Where one tube of a telescopic aerial slides in another, something must hold the length and carry the radio signal across.

- Inner tube: 6.0 mm outside. Near its foot two raised beads, 6.74 mm across, leave 6.29 mm of plain tube between them; the piece sits there and travels with the tube. The beads are raised after it is in place.
- Outer tube: 6.8 mm bore, nickel-plated brass.
- Stroke: 81 mm, by hand.
- Sliding force: 2 to 8 N.
- Contact must not break at any length or while the aerial is turned.
- Dry outdoor use, no upkeep.
- 50,000 a year.

Only 0.4 mm is free between the tubes, so the piece is a curled strip of phosphor bronze, which springs, conducts and does not rust. At 0.2 mm thick it leaves as much again for its own movement.

One part of the curl clasps the inner tube over 190°. Being more than half a turn, it cannot drop off sideways while the beads are raised. The other part is a tail of 140°, whose crown meets the outer bore. The tail stands wider when it leaves the die than it sits, and that difference makes the pressure. Curled close round the inner tube, the spring would measure 6.6 mm from the crown to the clasp's back, and the bore is 6.8 mm. The clasp is open towards the crown, so a load there pushes it off the inner tube until its back meets the bore. Made to that shape the spring would hardly press at all, would miss the 2 N and could break the contact. So the die swings the tail out by 17° in a small bend at its root, and the free spring is 7.5 mm from crown to back. The bore then squeezes it by 0.7 mm. At about 0.1 mm per newton it presses with 7 N, and slides at 2.8 N if friction is 0.2 at the crown and again at the back. The squeeze also closes the clasp's sides on the inner tube. It bends the strip to about 520 MPa, so that must be of spring temper. At assembly a split funnel presses the tail into the outer tube. The sliding force is to be tested, since it depends on the tubes' gap, and so is the contact while the aerial is turned.

The strip is 6.29 mm long and fills the room between the beads, so it does not lag when the aerial changes direction. Short straights end both curls.

The part in FreeCAD (millimetres):

```python
"""Contact spring 6. Clasps its own section, and presses the tube round it with its tail. Drawn free, as it leaves the die."""

import math

import FreeCAD as App
import Part
from FreeCAD import Vector

DIAMETERS, WALLS = (8, 6, 5, 4, 3, 2), (0.6, 0.2, 0.2, 0.2, 0.2, 1)
SLIDE_GAP, SLOPE, BEADS = 0.03, 1.5, (1.2, 9.2)
SLEEVE_T, SLEEVE_GRIP, SLEEVE_ARC, SLEEVE_TAIL = (None, 0.2, 0.15, 0.15, 0.15, 0.1), 0.02, 190, 140
SLEEVE_SWING = 17  # degrees; opens contact spring 6 to 7.5 from crown to back, and the bore squeezes it by 0.7
BEAD_W = 0.6


def bore(k):
    """The radius inside section k."""
    return DIAMETERS[k] / 2 - WALLS[k]


def flank(k):
    """How long the slope is of section k's beads, and of the mouth that they meet."""
    return (bore(k - 1) - SLIDE_GAP - DIAMETERS[k] / 2) * SLOPE


def sleeve_length(k):
    return BEADS[1] - BEADS[0] - BEAD_W - 2 * flank(k)


def sleeve_leg(k):
    """The straights beyond its two curls, and the bend between them."""
    return SLEEVE_T[k] + 0.01


def sleeve_radii(k):
    """To the middle of the strip: of the arc on section k, and of the tail whose crown meets the bore round it."""
    t = SLEEVE_T[k]
    inner, outer = DIAMETERS[k] / 2 - SLEEVE_GRIP + t / 2, bore(k - 1) + SLEEVE_GRIP - t / 2
    return inner, (inner + outer) / 2 - sleeve_leg(k) ** 2 / (2 * (outer - inner))


def curl_point(centre, radius, angle, along=0):
    """The point at an angle on a curl, moved along the tangent there (anticlockwise if positive)."""
    a = math.radians(angle)
    return centre + Vector(
        radius * math.cos(a) - along * math.sin(a),
        radius * math.sin(a) + along * math.cos(a),
        0,
    )


def strip_side(k, offset):
    """The points along one side of the strip, from the end of the clasp to the end of the tail."""
    clasp, tail = sleeve_radii(k)
    leg = sleeve_leg(k)
    bend = leg / math.radians(SLEEVE_SWING)  # radius of the bend that swings the tail out
    clasp_centre, bend_centre = Vector(0, 0, 0), Vector(clasp + bend, 0, 0)
    tail_centre = curl_point(bend_centre, bend + tail, 180 - SLEEVE_SWING)
    return [
        curl_point(clasp_centre, clasp + offset, -SLEEVE_ARC, -leg),
        curl_point(clasp_centre, clasp + offset, -SLEEVE_ARC),
        curl_point(clasp_centre, clasp + offset, -SLEEVE_ARC / 2),
        Vector(clasp + offset, 0, 0),
        curl_point(bend_centre, bend - offset, 180 - SLEEVE_SWING / 2),
        curl_point(bend_centre, bend - offset, 180 - SLEEVE_SWING),
        curl_point(tail_centre, tail + offset, SLEEVE_TAIL / 2 - SLEEVE_SWING),
        curl_point(tail_centre, tail + offset, SLEEVE_TAIL - SLEEVE_SWING),
        curl_point(tail_centre, tail + offset, SLEEVE_TAIL - SLEEVE_SWING, leg),
    ]


k = 1

outside = strip_side(k, SLEEVE_T[k] / 2)
inside = strip_side(k, -SLEEVE_T[k] / 2)

outline = [
    Part.LineSegment(outside[0], outside[1]),
    Part.Arc(outside[1], outside[2], outside[3]),
    Part.Arc(outside[3], outside[4], outside[5]),
    Part.Arc(outside[5], outside[6], outside[7]),
    Part.LineSegment(outside[7], outside[8]),
    Part.LineSegment(outside[8], inside[8]),
    Part.LineSegment(inside[8], inside[7]),
    Part.Arc(inside[7], inside[6], inside[5]),
    Part.Arc(inside[5], inside[4], inside[3]),
    Part.Arc(inside[3], inside[2], inside[1]),
    Part.LineSegment(inside[1], inside[0]),
    Part.LineSegment(inside[0], outside[0]),
]
profile = Part.Face(Part.Wire([curve.toShape() for curve in outline]))
profile.translate(Vector(0, 0, -sleeve_length(k) / 2))

result = profile.extrude(Vector(0, 0, sleeve_length(k)))
Part.show(result)
```
